Two of the four propellers on a 25 g toy quadcopter turn anticlockwise, seen from above. This is that propeller; 200,000 a year.

- Shaft: 0.8 mm across, plain, standing 4.0 mm above the pod's flat top, in the middle of a 4.0 mm hole. The pod does not turn.
- Neighbouring rotor axes are 55 mm away. Nothing else stands in the disc above the pod's top within 27 mm of the axis.
- The carrying case leaves 10 mm above the pod's top.
- Motor: 3.7 V, 0.71 mN·m/A, 1.95 Ω, 0.3 mN·m continuous, driving directly.
- Lift: 6.3 g in hover, with some reserve at 3.1 V.
- It hits walls and fingers. A child must be able to pull it off and push on a new one without tools.
- Customers mix up the two directions. The arms that take this one carry a small raised dot.

PA6 is tough in a crash and fills thin blades. There are two, so they can be laid in line for the case, and they span 36 mm, which leaves 19 mm to the next disc.

The blades are 0.72 mm thick at 9 mm radius and 0.6 mm at 15 mm, measured upright (about 0.67 and 0.57 mm square to the blade), with 0.22 mm edges so that the nylon reaches them. They are cambered, and their angle falls from about 30° near the hub to 18° at 15 mm radius. I estimate 8.4 g of lift at 3.1 V, still to be tested.

The hub is 3.4 mm across and 5.9 mm high. Its 0.85 mm bore clears the shaft, and three lands, 0.75 mm across, crush onto it. They grip without glue and are easier to press on than a full tight bore. The bore is blind at 3.9 mm, so the shaft's end stops the hub 0.1 mm above the pod. The hub is narrower than the hole in the pod's top, so a little end play in the shaft does not make it rub there.

A raised dot near the root of each blade matches the one on the arm.

CAD program (CadQuery, mm):

```python
"""Propeller B. The origin is on the shaft's axis at the hub's underside, 0.1 mm above the pod's top; z is up.

MOTOR_Z and PROP_Z are heights on the aircraft, where the pod's top is at 26.
"""

import math
import cadquery as cq

LEAD_IN = 0.3
MARK_D, MARK_H = 0.8, 0.2  # a raised dot on the anticlockwise propellers and on the arms that take them, in place of letters
MOTOR_L = 15
MOTOR_Z = 10
SHAFT_L = 5
PROP_Z, HUB_D, HUB_H = 26.1, 3.4, 5.9
HUB_BORE, HUB_GRIP = 0.85, 0.75  # three lands in the bore crush on the shaft
BLADE_ROWS = [
    (0.9, 1.1, -1.1, 4.3, 1.8, 1.7),  # the root flares into the hub
    (3, 1.9, -2.3, 4.0, 1.6, 0.9),
    (6, 2.4, -3.1, 3.9, 1.4, 0.75),
    (9, 2.5, -3.2, 3.7, 1.4, 0.72),
    (12, 2.2, -2.8, 3.5, 1.7, 0.68),
    (15, 1.6, -2.0, 3.3, 2.1, 0.6),
    (17, 0.9, -1.1, 3.1, 2.5, 0.45),
    (18, 0.3, -0.3, 2.9, 2.8, 0.25),
]
BLADE_CAMBER, MARK_ROW = 0.05, 1  # of the chord; the row that carries the dot
BLADE_EDGE = 0.22  # nylon fills a thinner blade than PP, but needs this land at the edges and 0.6 over most of the span


def post(at, d, z0, z1, draft):
    """A round boss or core pin of diameter d at z0, narrowing toward z1."""
    top_r = d / 2 - abs(z1 - z0) * math.tan(math.radians(draft))
    return (
        cq.Workplane("XZ")
        .polyline([(0, z0), (d / 2, z0), (top_r, z1), (0, z1)])
        .close()
        .revolve(360, (0, 0), (0, 1))
        .translate((*at, 0))
    )


HUB_WAIST, HUB_DOME = 1.1, HUB_H - HUB_D / 2
HUB_BORE_L = MOTOR_Z + MOTOR_L + SHAFT_L - PROP_Z


def camber_line(lead, trail, lead_z, trail_z):
    """The middle of a blade's section: leading edge, highest point and trailing edge."""
    return [(lead, lead_z), (0.6 * lead + 0.4 * trail, 0.6 * lead_z + 0.4 * trail_z + BLADE_CAMBER * (lead - trail)), (trail, trail_z)]


def propeller():
    """Turns anticlockwise, seen from above."""
    r = HUB_D / 2
    sections = []
    for x, *edges, thick in BLADE_ROWS:
        back, face = [
            [(y, z + side * t / 2) for (y, z), t in zip(camber_line(*edges), (BLADE_EDGE, thick, BLADE_EDGE))]
            for side in (1, -1)
        ]
        sections.append(
            cq.Workplane("YZ", origin=(x, 0, 0))
            .spline(back)
            .lineTo(*face[-1])
            .spline(face[-2::-1], includeCurrent=True)
            .close()
            .val()
        )
    blade = cq.Workplane(obj=cq.Solid.makeLoft(sections))

    hub = (
        cq.Workplane("XZ")
        .moveTo(0, HUB_H)
        .lineTo(0, HUB_BORE_L)
        .lineTo(HUB_BORE / 2, HUB_BORE_L)
        .lineTo(HUB_BORE / 2, 0.3)
        .lineTo(HUB_BORE / 2 + 0.2, 0)
        .lineTo(r - 0.05, 0)
        .lineTo(r, HUB_WAIST)
        .lineTo(r, HUB_DOME)
        .threePointArc((r * math.sqrt(0.5), HUB_DOME + r * math.sqrt(0.5)), (0, HUB_H))
        .close()
        .revolve(360, (0, 0), (0, 1))
    )
    lands = (
        cq.Workplane("XY", origin=(0, 0, 2 * LEAD_IN))
        .polarArray(HUB_GRIP / 2, 0, 360, 3)
        .rect(0.2, 0.5, centered=(False, True))
        .extrude(HUB_BORE_L - 2 * LEAD_IN)
    )
    return hub.union(lands).union(blade).union(blade.rotate((0, 0, 0), (0, 0, 1), 180))


x, *edges, thick = BLADE_ROWS[MARK_ROW]
y, z = camber_line(*edges)[1]
mark = post((x, y), MARK_D + 0.2, z - 0.1, z + thick / 2 + MARK_H, 8)

result = propeller().union(mark).union(mark.rotate((0, 0, 0), (0, 0, 1), 180))
```
